The drone's battery plugs into a panel socket that needs a mount under a small deck. Datum: the middle of the socket's mouth, with y pointing back into the socket and z up.

The socket's body is 21 mm wide, 10 mm high and 22 mm long. Its flange, 37 × 13 mm, fills y = 0 to 2.5 and has holes for 2.2 mm screws at x ±15. Leads leave at the back and must stay free.

The deck's underside is at z = 8. It is 34 mm wide and runs from y = -31 to 31. Two M3 screws with button heads go up into it at x ±12, y = 26. Nothing may stand in front of the flange, where the plug comes in.

A hand pulls the plug with up to 50 N at every battery change. Two a year.

Every battery change pulls the socket forward and pushes it back, so the holder has to back the flange and hang firmly from the deck. A sleeve with a screw pad does both in one piece. With two a year it is printed, in PA12, which also insulates.

The sleeve is 0.2 mm clear of the socket all round, with 1.8 mm walls at the sides and below. Behind the flange it widens to 37 mm for 8 mm of length, so that the flange screws bite into solid nylon. They hold over 7 mm, and 25 N each on that thread is about 0.5 MPa.

The pad for the deck screws is 2.8 mm thick and lies behind the socket, so a driver reaches the heads. The pull acts 8 mm below the deck and tries to tip the holder. The sleeve's top bears on the deck right up to the flange, 23.5 mm ahead of the screws, so they take only about 17 N together. Plugging in tips it the other way, about the pad's rear edge, which is only 4 mm behind the screws: a push of 50 N loads them with 100 N together. That bends the pad to about 12 MPa at the screw holes, a quarter of PA12's strength.

The model, in OpenSCAD:

```openscad
// Socket holder. A sleeve for the battery socket, on the side deck's two rear screws; its origin is the middle of the socket's mouth.

$fn = 96;

M3_FREE = 3.4;
PILOT = 1.7;
PLAY = 0.2;
SIDE_POST = [12, 26];
MAIN_PLUG = [21, 22, 10];
MAIN_DROP = 3;
MAIN_FLANGE = [37, 2.5, 13];
MAIN_SCREW = 15;

width = MAIN_PLUG[0];
length = MAIN_PLUG[1];
high = MAIN_PLUG[2];
top = high / 2 + MAIN_DROP;
front = MAIN_FLANGE[1];
roof = high / 2 + PLAY;
eps = 0.01;

function both_sides(points) =
    concat(points, [for (i = [len(points) - 1 : -1 : 0]) [-points[i][0], points[i][1]]]);

// A polygon with rounded corners.
module outline(points, radius) {
    offset(r = -radius)
        offset(r = 2 * radius)
            offset(delta = -radius)
                polygon(points);
}

module rounded_rectangle(size, radius) {
    offset(r = radius)
        square([size[0] - 2 * radius, size[1] - 2 * radius], center = true);
}

module sleeve() {
    translate([0, 0, -high / 2 - 2])
        linear_extrude(top + high / 2 + 2)
            outline(both_sides([
                [MAIN_FLANGE[0] / 2, front],
                [MAIN_FLANGE[0] / 2, front + 8],
                [width / 2 + 2, front + 12],
                [width / 2 + 2, length]
            ]), 1);
}

module deck_plate() {
    translate([0, SIDE_POST[1] - 3, roof])
        linear_extrude(top - roof)
            rounded_rectangle([2 * SIDE_POST[0] + 8, 14], 3);
}

difference() {
    union() {
        sleeve();
        deck_plate();
    }
    cube([width + 2 * PLAY, 3 * length, 2 * roof], center = true);
    for (s = [-1, 1]) {
        translate([s * MAIN_SCREW, front - eps, 0])
            rotate([-90, 0, 0])
                cylinder(d = PILOT, h = 12 + eps);
        translate([s * SIDE_POST[0], SIDE_POST[1], top - MAIN_DROP])
            cylinder(d = M3_FREE, h = MAIN_DROP + eps);
    }
}
```
